This plate closes the front of a small robot's trunk and carries its 150 g battery, 76 x 42 x 19 mm; we build 1,000 a year. Measured in mm from the midpoint between the hip axes, two servos lie with flat fronts 20 ahead, axes 32 out, 20 mm horns turning there, and 2 mm screws at height 20 (7 either side of each axis) and 27 (above it); side walls take M2 screws 44 out at heights 44 and 76, the deck's underside is at 89.5, its 38 wide tab hangs in front with M2 screws 14 out at 83, and a cover, 51.5 out inside, is screwed from the sides 29.5 ahead at 46 and 84. Each hip yoke swings 42 degrees inward and 105 outward with its 22.5 wide web 21.5 from the axis, the battery's middle is at height 56 with its lead and 11.9 x 5 plug going back into the trunk through an opening edged with 0.7 thick rubber strip, and a sideways fall throws the pack outward with 100 N. Between each end of the pack and the flange beside it a rubber buffer of 50 Shore A, 11.5 wide, 23 high and 10 deep, is stuck to the plate's front with its middle at height 61.

The plate has to tie servos, walls, deck and cover together and hold a battery in a fall. I laser-cut it from 1.5 mm 5052-H32 and bend a flange forward at each side.

The flanges take the cover's screws in clinch nuts, and they also stop the battery, through the rubber buffers. These must not be left out: 100 N squeezes them by about 2 mm, and the nearest screw heads are only 4 mm from the pack's ends. Its push acts about 5.75 mm from the plate's middle. Over 23 mm of flange that gives 575 / (23 x 1.5² / 6) = 67 MPa, against a yield of 193.

Two slots of 20 x 2.4 mm, above and below the pack, take a strap, so the battery can be changed without glue. An 18 x 8 mm opening under the pack lets its lead through to the rear. The rubber strip round its edge keeps the cut sheet off the lead, and leaves 16.6 x 6.6 mm for the plug.

The lower outline keeps at least 11.7 mm from each hip axis, clear of the 10 mm horn radius. Between the hips it ends at height -7, because the yoke's web comes up to about -8.4 at 42 degrees inward. Two more clinch nuts hold the deck's tab.

CAD program (build123d, mm):

```python
"""Front plate. The origin is the midpoint between the hip axes; z is up, and ahead is -y.

The trunk's rear plate shares this program: what stands under "if rear" is not in this part.
"""

import functools
import math
from build123d import *

SHEET = 1.5  # brackets and frame; every inside bend radius equals the thickness
SKIN = 1.0  # covers, thigh brackets and hands
BEND = 2 * SHEET  # outside radius of a bracket's bend
COVER_PLAY = 0.25
M2_CLEAR = 2.4
M3 = 3.0
M3_CLEAR = 3.2
NUT_HOLE = 4.2
SERVO_FACE = 20
HORN_PCD = 14
MOUNT = 20  # from the shaft to the middle of the case's own hole circle
NEAR_HOLE, FAR_HOLE, CORNER_HOLE = MOUNT - HORN_PCD / 2, MOUNT + HORN_PCD / 2, 7.5
CASE_SCREWS = [(MOUNT, HORN_PCD / 2), (MOUNT, -HORN_PCD / 2), (FAR_HOLE, 0)]
WALL_SCREWS = [(NEAR_HOLE, CORNER_HOLE), (NEAR_HOLE, -CORNER_HOLE), (FAR_HOLE, 0)]
PIN_PITCH = 2.0
WIRE = 1.5
HIP_X = 32
HALF_WIDTH = 52.5
DECK_Z = 91
SPARE_HOLE = 1.8
PLATE_Y = SERVO_FACE + SHEET
FRAME_TOP = DECK_Z - SHEET
PELVIS = [(18.5, -7), (20.5, 3), (23, 9), (28.5, 14), (28.5, 21.5), (35.5, 21.5), (35.5, 14), (40.5, 9), (43, 9)]
PELVIS_HOLE = (10, -1)
PLATE_EDGE, PLATE_WAIST = HALF_WIDTH - SKIN - COVER_PLAY - BEND, 29
PLATE_FLANGE_Z, PLATE_FLANGE_Y = (40, FRAME_TOP), 34.5
FRAME_SCREW_X, FRAME_SCREW_Z = 44, (44, 76)
DECK_TAB = 19
DECK_TAB_SCREW = (14, 83)
HEAD_LEAD_Z = 77
PLATE_NOTCH = 8.5
COVER_SCREW_Y, COVER_SCREW_Z = 29.5, (46, 84)
COVER_Y = 46
BACK_CREASE, BACK_FACET = 44.5, 45
LEAD_WINDOW, LEAD_WINDOW_Z = (39, 11), 28.5
TIE_PLACE = (44, 29)
TIE_SLOT = (3.5, 2)
TIE_SPAN = 2 * PIN_PITCH + WIRE
BATTERY = (76, 42, 19)
BATTERY_Z = 56
BATTERY_WAY = (18, 8)
BATTERY_WAY_AT = (10, 26.5)
STRAP = 16
STRAP_THICK = 1.0
STRAP_SLOT = 2.4
SPEAKER_Z, SPEAKER_HOLE, SPEAKER_PITCH = 7, 2.5, 4.4
HEXAGON_STANDOFF_MALE_L = 6  # length of the hexagon, the height that it gives
BOARD, BOARD_Z, STANDOFF = (92, 54, 1.6), 62.5, HEXAGON_STANDOFF_MALE_L
BOARD_HOLES = [(-16, 13), (16, 13), (-35, -9), (35, -9)]
RECEIVER_AT = (-41, 7)
RECEIVER_AXIS = 3.9
SIDE_WINDOW, SIDE_WINDOW_NOTCH = (18, 9, 3), 5  # rear plate only: height, width and corner radius of its side windows, and how far they run on into its cover
ON_EDGE = (Align.CENTER, Align.MIN)


def fold(face, at, heading, width, angle, thick=SHEET):
    """Adds a bend at the edge of a flat whose underside is the plane face, and gives the plane of the flange beyond it (y runs away from the bend)."""
    edge = face.location * Pos(*at) * Rot(0, 0, heading - 90)
    pivot = Pos(0, 0, 2 * thick if angle > 0 else -thick)
    with BuildSketch(Plane(edge * Pos(0, 0, thick / 2) * Rot(90, 0, 0))) as section:
        Rectangle(width, thick)
    line = Plane(edge * pivot)
    revolve(section.sketch, Axis(line.origin, line.x_dir * math.copysign(1, angle)), abs(angle))
    return Plane(edge * pivot * Rot(angle, 0, 0) * pivot.inverse())


def outline(points, radius=0, mode=Mode.ADD):
    """A polygon in the open sketch; a third number is that corner's own radius."""
    if sum(a[0] * b[1] - a[1] * b[0] for a, b in zip(points, [*points[1:], points[0]])) < 0:
        points = points[::-1]
    with BuildSketch(mode=Mode.PRIVATE) as shape:
        Polygon(*[p[:2] for p in points], align=None)
        for p in points:
            if r := (p[2] if len(p) > 2 else radius):
                fillet(shape.vertices().sort_by_distance((*p[:2], 0))[0], r)
    add(shape.sketch, mode=mode)


def both_sides(half):
    """A whole outline from its half at +x."""
    return [*half, *[(-p[0], *p[1:]) for p in reversed(half) if p[0]]]


def holes(d, points):
    with Locations(*points):
        Circle(d / 2, mode=Mode.SUBTRACT)


def flange(face, points, radius=0, nuts=(), clear=(), thick=SHEET):
    with BuildSketch(face) as shape:
        outline(points, radius)
        for d, spots in ((NUT_HOLE, nuts), (M2_CLEAR, clear)):
            if spots:
                holes(d, spots)
    extrude(shape.sketch, thick)


def tab(width, length, radius):
    return both_sides([(width / 2, 0, 0), (width / 2, length, radius)])


PLATE_FACE = Plane.XZ.offset(SERVO_FACE)
HIP_SCREWS = [(side * HIP_X + y, x) for side in (1, -1) for x, y in CASE_SCREWS]
FRAME_SCREWS = [(side * FRAME_SCREW_X, z) for side in (1, -1) for z in FRAME_SCREW_Z]
BOARD_FACE_Y = PLATE_Y + STANDOFF + BOARD[2]
RECEIVER_Y, RECEIVER_Z = BOARD_FACE_Y + RECEIVER_AXIS, BOARD_Z + RECEIVER_AT[1]
STRAP_Z = [BATTERY_Z + side * (BATTERY[1] + STRAP_THICK) / 2 for side in (1, -1)]


@functools.cache
def side_windows():
    """Rear plate only: cuts a window through each side flange. Not used for the front plate."""
    high, wide, corner = SIDE_WINDOW
    bend = Location((HALF_WIDTH, -COVER_Y + (HALF_WIDTH - BACK_CREASE) * math.tan(math.radians(BACK_FACET))), BACK_FACET)
    notch_end = [tuple((bend * Pos(-SIDE_WINDOW_NOTCH, across)).position)[:2] for across in (BEND, -BEND)]
    with BuildPart(mode=Mode.PRIVATE) as windows:
        with BuildSketch(Plane.XY.offset(RECEIVER_Z)):
            outline([(HALF_WIDTH + BEND, wide / 2 - RECEIVER_Y), (PLATE_EDGE, wide / 2 - RECEIVER_Y), *notch_end, (HALF_WIDTH + BEND, notch_end[1][1])])
            mirror(about=Plane.YZ)
        extrude(amount=high / 2, both=True)
        fillet(windows.edges().filter_by(Axis.X).group_by(Axis.Y)[-1], corner)
    return windows.part


rear = False

face, (low, high) = PLATE_FACE, PLATE_FLANGE_Z
with BuildPart() as plate:
    with BuildSketch(face):
        outline(both_sides([*PELVIS, (PLATE_EDGE, PLATE_WAIST), (PLATE_EDGE, FRAME_TOP, 0), (DECK_TAB + 3, FRAME_TOP), (DECK_TAB + 1, DECK_Z - BEND)]), 1)
        holes(M2_CLEAR, [*HIP_SCREWS, *FRAME_SCREWS])
        holes(SPARE_HOLE, [(side * HIP_X + y, x) for side in (1, -1) for x, y in WALL_SCREWS[:2]])
        holes(NUT_HOLE, both_sides([DECK_TAB_SCREW]))
        if rear:
            holes(M3_CLEAR, [(x, BOARD_Z + y) for x, y in BOARD_HOLES])
            with Locations((0, LEAD_WINDOW_Z)):
                SlotOverall(*LEAD_WINDOW, mode=Mode.SUBTRACT)
            with Locations((0, HEAD_LEAD_Z - PLATE_NOTCH)):
                RectangleRounded(2 * PLATE_NOTCH, DECK_Z, PLATE_NOTCH - 1, align=ON_EDGE, mode=Mode.SUBTRACT)
            with Locations(*both_sides([TIE_PLACE])):
                with GridLocations(0, TIE_SPAN + TIE_SLOT[1], 1, 2):
                    RectangleRounded(*TIE_SLOT, 0.4, mode=Mode.SUBTRACT)
            with Locations((0, SPEAKER_Z)):
                with HexLocations(SPEAKER_PITCH / 2, 5, 4):
                    Circle(SPEAKER_HOLE / 2, mode=Mode.SUBTRACT)
        else:
            holes(M3, both_sides([PELVIS_HOLE]))
            with Locations(*[(0, z) for z in STRAP_Z]):  # for the battery's strap
                SlotOverall(STRAP + 4, STRAP_SLOT, mode=Mode.SUBTRACT)
            with Locations(BATTERY_WAY_AT):  # for its plug and lead
                SlotOverall(*BATTERY_WAY, mode=Mode.SUBTRACT)
    extrude(amount=SHEET)
    root = SERVO_FACE + BEND
    for side in (1, -1):
        ear = fold(face, (side * PLATE_EDGE, (low + high) / 2), 90 - 90 * side, high - low, 90)
        flange(ear, tab(high - low, PLATE_FLANGE_Y - root, 2), nuts=[(side * ((low + high) / 2 - z), COVER_SCREW_Y - root) for z in COVER_SCREW_Z])
    if rear:
        add(side_windows(), mode=Mode.SUBTRACT)

result = plate.part
```
